The cover of a turning phone stand hides a motor, 41 high at (19, 5), and carries a folding clamp; sizes are in mm from the turning axis and table, y to the rear. The clamp, 50.7 wide over its hard hubs and 50.4 over the rubber ends round them, with a round root of radius 7 and a middle tooth reaching 8.0, swings about y −16.7, height 38.3, on sprung 1.8 pivots whose tips reach x ±27.8, and folds forward until its face lies 7 below that line; a sprung pawl, 12.4 × 5.5, meets the tooth from below. The cover stands on a band of radius 37.5 at height 8, takes 2 mm screws from below at (±16.1, ±24.7), through towers of the base that meet its bosses at height 18.7 in front and 33 behind, and opens for an 8 mm button at y 29.5, with two ears at its foot, a lamp in front at height 17 and a charging socket, 7.4 × 2.5, with its mouth at y 35.6, height 16. A keeper under the pawl, its top at height 22.4, seats the pawl's springs, and its two fingers close the pivots' slots from below; 2 mm screws hold it at (±14.2, −16.7), and the button's board, its top at height 37.2, at (±9.5, 27). No screws may show, and 30,000 are made yearly.

Most of the stand's visible surface and the seats of the clamp's hinge belong to this part, so I mould it in white ABS, with 2 mm walls that lean 2.5° to leave a polished cavity.

The roof has two levels. The rear deck at 45.5 mm clears the motor. The front deck at 31.2 mm lies 7.1 mm under the hinge, so the folded clamp lands flat on it. A trough of 7.4 mm radius frees the clamp's root, with a deeper cut for the tooth.

Two cheeks, 51 mm apart at the deck, hold the pivots in blind slots. The slots open downward, so the core forms them and nothing shows outside. A small rib on each cheek rubs the clamp's ends and keeps it down when folded.

Only the lamp's slot and the charging port need slides. At the port the wall is thinned to 1.2 mm, since the full wall would stand in the socket's way. Bosses of 4 mm with 1.6 mm pilots take all screws from below. Under the decks, a guide holds the pawl and a sleeve the button.

CAD program (CadQuery, mm):

```python
"""Shell."""

import math
import cadquery as cq

BODY_R = 37.5
RING_TOP = 8
LOW_DECK, HIGH_DECK = 31.2, 45.5
WALL_LEAN = 2.5  # degrees
EDGE_R = 0.7
STEP_Y, STEP_LEAN = -4.5, 23  # upper corner of the step; degrees from upright
STEP_TOP_R, STEP_FOOT_R = 2.5, 3.5
CHEEK_X, CHEEK_R, CHEEK_TOP = 25.5, 34.3, 40.5  # inner face and outer radius at the deck
CHEEK_NOSE_R, CHEEK_EDGE_R, CHEEK_BLEND_R = 1.1, 0.5, 0.5
LIGHT_W = 2.4
LIGHT_H = 6.8
LIGHT_Z = 17.2
PORT_W, PORT_H, PORT_Z, PORT_CORNER = 8.4, 3.6, 16, 1.4
BUTTON_D, BUTTON_Y, BUTTON_TOP = 8, 29.5, 45.8
HINGE_Y, HINGE_Z = -16.7, 38.3
PIVOT_D = 1.8
PIVOT_END = 27.8
PIVOT_PLAY = 0.05
TROUGH_R, TOOTH_ROOM_R, TOOTH_ROOM_FRONT = 7.4, 8.3, -3.1  # the root and the tooth clear the deck in these
PAWL_W = 12.4
PAWL_FRONT = -2.55
PAWL_BACK = 2.95
PAWL_GUIDE_W, LAND_X, LAND_W, LAND_H, LAND_PLAY = 9.4, 3.6, 1.2, 0.12, 0.1  # pawl and guide slide on narrow lands without draft
PAWL_FALL = 0.9
DRAG_X, DRAG_Y, DRAG_W, DRAG_TOP = 24.95, 3.2, 1.4, 35  # a rib on each cheek rubs the clamp's rubber ends, and keeps the folded clamp down
KEEPER_TOP = 22.4
KEEPER_SCREW_X = 14.2
WALL, INNER_WALL, RIB, INSIDE_R = 2, 1.6, 1.1, 0.5
DRAFT = 0.75  # degrees, on bosses and ribs
PLAY = 0.1  # a side, between mouldings
LEAD_IN = 0.3
PILOT_D = 1.6
BOSS_D = 4
BODY_SCREW_R, BODY_SCREW_ANGLE, BODY_BOSS_L = 29.5, 33, 10.5  # degrees from the middle plane
PORT_WALL, PORT_RELIEF_W = 1.2, 10.6  # the wall is thinned for the socket
BUTTON_EAR_X, BUTTON_EAR_W, BUTTON_EAR_T, BUTTON_PLAY = 5.8, 3, 1, 0.3
BUTTON_L = 6.1
SLEEVE_L = 3.6
BOARD_T = 1.6
BOARD_UNDER = 17.35
KEY_SCREW_X = 9.5
KEY_SCREW_Y = 27
SWITCH_H = 2.5


def sin(degrees):
    return math.sin(math.radians(degrees))


def cos(degrees):
    return math.cos(math.radians(degrees))


def tan(degrees):
    return math.tan(math.radians(degrees))


LOW_CEILING, HIGH_CEILING = LOW_DECK - WALL, HIGH_DECK - WALL
BODY_SCREWS = [(side * BODY_SCREW_R * sin(BODY_SCREW_ANGLE), end * BODY_SCREW_R * cos(BODY_SCREW_ANGLE), ceiling - BODY_BOSS_L)
               for end, ceiling in ((-1, LOW_CEILING), (1, HIGH_CEILING)) for side in (-1, 1)]  # z: where boss and tower meet
BOARD_TOP = BOARD_UNDER + BOARD_T
BUTTON_UNDER = BUTTON_TOP - BUTTON_L
KEY_BOARD_TOP = BUTTON_UNDER - SWITCH_H
KEY_SCREWS = [(side * KEY_SCREW_X, KEY_SCREW_Y) for side in (-1, 1)]
PAWL_Y, PAWL_T, PAWL_BOTTOM = (PAWL_FRONT + PAWL_BACK) / 2, PAWL_BACK - PAWL_FRONT, KEEPER_TOP + PAWL_FALL


def cone(x, y, z, bottom_r, top_r, height):
    """An upright cone on the point x, y, z."""
    return cq.Workplane(obj=cq.Solid.makeCone(bottom_r, top_r, height, cq.Vector(x, y, z), cq.Vector(0, 0, 1)))


def post(x, y, d, root, tip):
    """A round boss or core with draft, from the height root to the height tip, where it is d across."""
    wide = d / 2 + abs(tip - root) * tan(DRAFT)
    bottom_r, top_r = (wide, d / 2) if tip > root else (d / 2, wide)
    return cone(x, y, min(root, tip), bottom_r, top_r, abs(tip - root))


def pilot(x, y, mouth, end):
    """The hole for a thread-forming screw, with its lead-in, from the mouth up to the end."""
    hole = cone(x, y, mouth, PILOT_D / 2, PILOT_D / 2 - (end - mouth) * tan(DRAFT), end - mouth)
    return hole.union(cone(x, y, mouth, PILOT_D / 2 + LEAD_IN, PILOT_D / 2 - LEAD_IN, 2 * LEAD_IN))


def wall_r(z):
    return BODY_R - (z - RING_TOP) * tan(WALL_LEAN)


def wall_cone(inset):
    """All that lies inset or more inside the outer wall."""
    body = cone(0, 0, RING_TOP, BODY_R - inset, wall_r(HIGH_DECK + 1) - inset, HIGH_DECK + 1 - RING_TOP)
    return body.rotate((0, 0, 0), (0, 0, 1), 60)


def stepped_drum(inset):
    """The wall, the two decks and the step between them, inset from the outside."""
    low, high, reach = LOW_DECK - inset, HIGH_DECK - inset, BODY_R + 1
    top_y = STEP_Y + inset * tan((90 - STEP_LEAN) / 2)
    foot_y = top_y - (high - low) * tan(STEP_LEAN)
    side = (
        cq.Workplane("YZ", origin=(-reach, 0, 0))
        .polyline([(-reach, 0), (reach, 0), (reach, high), (top_y, high), (foot_y, low), (-reach, low)])
        .close()
        .extrude(2 * reach)
        .edges(cq.selectors.NearestToPointSelector((0, top_y, high)))
        .fillet(STEP_TOP_R - inset)
        .edges(cq.selectors.NearestToPointSelector((0, foot_y, low)))
        .fillet(STEP_FOOT_R + inset)
    )
    return wall_cone(inset).intersect(side)


def rounded_drum(inset, radius):
    """The same with the edge between wall and decks rounded."""
    return (
        stepped_drum(inset)
        .faces("%CONE")
        .edges()
        .filter(lambda e: e.BoundingBox().zmin > RING_TOP + 1)
        .fillet(radius)
    )


def cheek(inset, top, front=-BODY_R):
    """The right hinge cheek, or with an inset the core that hollows it."""
    base = LOW_CEILING - 1
    spread = (LOW_DECK - base) * tan(WALL_LEAN) - inset
    depth = -front + STEP_Y + inset
    plan = (
        cq.Sketch()
        .circle(CHEEK_R + spread)
        .push([(CHEEK_X - spread + BODY_R / 2, front + depth / 2)])
        .rect(BODY_R, depth, mode="i")
        .reset()
    )
    if not inset:
        plan = plan.vertices("<Y").fillet(CHEEK_NOSE_R).reset()
    block = cq.Workplane("XY", origin=(0, 0, base)).placeSketch(plan).extrude(top - base, taper=WALL_LEAN)
    if not inset:
        block = block.faces(">Z").edges().fillet(CHEEK_EDGE_R)
    return block


def shell_skin():
    """The shell's outside as one solid."""
    drum = rounded_drum(0, EDGE_R)
    cheeks = cheek(0, CHEEK_TOP).mirror("YZ", union=True)

    def in_the_corner(edge):
        """Whether the edge lies where a cheek meets the drum."""
        middle = cq.Vertex.makeVertex(*edge.positionAt(0.5).toTuple())
        return all(middle.distance(body.val()) < 0.001 for body in (drum, cheeks))

    return drum.union(cheeks).edges().filter(in_the_corner).fillet(CHEEK_BLEND_R)


def pivot_slots():
    """Inside each cheek: the pivot snaps into the round top, and the keeper's finger fills the rest."""
    top = PIVOT_D / 2 + PIVOT_PLAY
    foot = top + (HINGE_Z - LOW_CEILING) * tan(DRAFT)
    side = (
        cq.Workplane("YZ", origin=(-BODY_R, HINGE_Y, HINGE_Z))
        .moveTo(-foot, LOW_CEILING - HINGE_Z)
        .lineTo(foot, LOW_CEILING - HINGE_Z)
        .lineTo(top, 0)
        .threePointArc((0, top), (-top, 0))
        .close()
        .extrude(2 * BODY_R)
    )
    inner, lean = CHEEK_X - CHEEK_BLEND_R - 0.2, tan(DRAFT)
    ends = (
        cq.Workplane("XZ")
        .polyline([
            (inner, LOW_CEILING),
            (PIVOT_END + (HINGE_Z - LOW_CEILING) * lean, LOW_CEILING),
            (PIVOT_END - 2 * lean, HINGE_Z + 2),
            (inner, HINGE_Z + 2),
        ])
        .close()
        .extrude(BODY_R)
        .mirror("YZ", union=True)
    )
    return side.intersect(ends)


def light_core():
    return cq.Workplane("XZ", origin=(0, 0, LIGHT_Z)).slot2D(LIGHT_H, LIGHT_W, 90).extrude(BODY_R + 1)


def port_core():
    """The micro-USB trapezium about its middle, narrow side up."""
    w, h, corner = PORT_W / 2, PORT_H / 2, PORT_CORNER
    return (
        cq.Workplane("XZ", origin=(0, 0, PORT_Z))
        .polyline([(-w, -h), (w, -h), (w, h - corner), (w - corner, h), (corner - w, h), (-w, h - corner)])
        .close()
        .extrude(-(BODY_R + 1))
        .edges("|Y")
        .fillet(0.3)
    )


def drag_ribs():
    """At the foot of each cheek, behind the pivot's slot; their pointed tops lead the clamp in."""
    r = DRAG_W / 2
    x, y = DRAG_X + r, HINGE_Y + DRAG_Y
    rib = post(x, y, DRAG_W, LOW_DECK - 0.5, DRAG_TOP - r).union(cone(x, y, DRAG_TOP - r, r, r / 4, r))
    return rib.mirror("YZ", union=True)


def pawl_guide():
    """A wall before and behind the pawl, each with two lands that run up through the deck."""
    foot, gap = PAWL_BOTTOM + 0.3, PAWL_T + 2 * LAND_PLAY
    lands = (
        cq.Workplane("XY", origin=(0, HINGE_Y + PAWL_Y, foot))
        .rarray(2 * LAND_X, gap + RIB, 2, 2)
        .box(LAND_W, RIB, LOW_DECK - 0.5 - foot, centered=(True, True, False))
    )
    walls = (
        cq.Workplane("XY", origin=(0, HINGE_Y + PAWL_Y, LOW_CEILING + 0.5))
        .rarray(1, gap + 2 * LAND_H + RIB + 0.1, 1, 2)
        .rect(PAWL_GUIDE_W, RIB + 0.1)
        .extrude(foot - LOW_CEILING - 0.5, taper=DRAFT)
    )
    return (
        lands.union(walls)
        .faces("<Z")
        .edges("|X")
        .filter(lambda e: abs(e.Center().y - HINGE_Y - PAWL_Y) < gap / 2 + 0.01)
        .chamfer(LAND_H)
    )


def button_sleeve():
    """It guides the button, and its two slots key the ears and stop them."""
    foot = HIGH_CEILING - SLEEVE_L
    slots = (
        cq.Workplane("XY", origin=(0, BUTTON_Y, BUTTON_UNDER + BUTTON_EAR_T + BUTTON_PLAY - SLEEVE_L))
        .box(2 * BUTTON_EAR_X, BUTTON_EAR_W + 3 * PLAY, SLEEVE_L, centered=(True, True, False))
    )
    return post(0, BUTTON_Y, BUTTON_D + 2 * (PLAY + RIB), HIGH_CEILING + 0.5, foot).cut(slots)


def port_relief():
    """The socket slides up in it."""
    return (
        cq.Workplane("XY", origin=(0, BODY_R, RING_TOP))
        .rect(PORT_RELIEF_W, 8)
        .extrude(BOARD_TOP + 0.5 - RING_TOP, taper=DRAFT)
        .intersect(wall_cone(PORT_WALL))
    )


def boss_ties():
    """Ribs from the body bosses to the wall."""
    ties = cq.Workplane("XY")
    for x, y, z in BODY_SCREWS:
        plane = cq.Plane(origin=(0, 0, z + BODY_BOSS_L), xDir=(x, y, 0), normal=(0, 0, 1))
        tie = (
            cq.Workplane(plane)
            .center(BODY_SCREW_R + 1 + 5 / 2, 0)
            .rect(5, RIB + 0.1)
            .extrude(-(BODY_BOSS_L - 2), taper=DRAFT)
        )
        ties = ties.add(tie.intersect(wall_cone(WALL / 2)))
    return ties.combine()


def make_shell():
    shell = shell_skin().cut(rounded_drum(WALL, INSIDE_R))
    hollow = cheek(INNER_WALL, CHEEK_TOP - INNER_WALL, HINGE_Y + PIVOT_D / 2 + INNER_WALL)
    shell = shell.cut(hollow).cut(hollow.mirror("YZ")).cut(port_relief())
    trough_x = CHEEK_X - CHEEK_BLEND_R - 0.5
    trough = cq.Workplane("YZ", origin=(-trough_x, HINGE_Y, HINGE_Z)).circle(TROUGH_R).extrude(2 * trough_x)
    shell = shell.cut(trough).cut(pivot_slots()).union(drag_ribs())

    # bosses for the body screws, the keeper and the button board
    shell = shell.union(boss_ties())
    bosses = [(x, y, z + BODY_BOSS_L, z) for x, y, z in BODY_SCREWS]
    bosses += [(side * KEEPER_SCREW_X, HINGE_Y, LOW_CEILING, KEEPER_TOP) for side in (-1, 1)]
    bosses += [(x, y, HIGH_CEILING, KEY_BOARD_TOP) for x, y in KEY_SCREWS]
    for x, y, root, tip in bosses:
        shell = shell.union(post(x, y, BOSS_D, root, tip)).cut(pilot(x, y, tip, root))

    # the pawl's opening, in the root's shadow, its guide, and the tooth's way across it
    opening = (
        cq.Workplane("XY", origin=(0, HINGE_Y + PAWL_Y, LOW_CEILING))
        .box(PAWL_W + 4 * PLAY, PAWL_T + 2 * (LAND_PLAY + LAND_H), WALL + 1, centered=(True, True, False))
    )
    shell = shell.cut(opening).union(pawl_guide()).union(button_sleeve())
    room_x = PAWL_W / 2 + 2 * PLAY
    tooth_room = (
        cq.Workplane("YZ", origin=(-room_x, HINGE_Y, HINGE_Z))
        .moveTo(TOOTH_ROOM_FRONT, 0)
        .lineTo(TOOTH_ROOM_R, 0)
        .threePointArc(
            (TOOTH_ROOM_R * cos(45), -TOOTH_ROOM_R * sin(45)),
            (TOOTH_ROOM_FRONT, -math.sqrt(TOOTH_ROOM_R**2 - TOOTH_ROOM_FRONT**2)),
        )
        .close()
        .extrude(2 * room_x)
    )
    shell = shell.cut(tooth_room)
    shell = shell.cut(post(0, BUTTON_Y, BUTTON_D + 2 * PLAY, BUTTON_UNDER, BUTTON_TOP))
    return shell.cut(light_core()).cut(port_core())


result = make_shell()
```
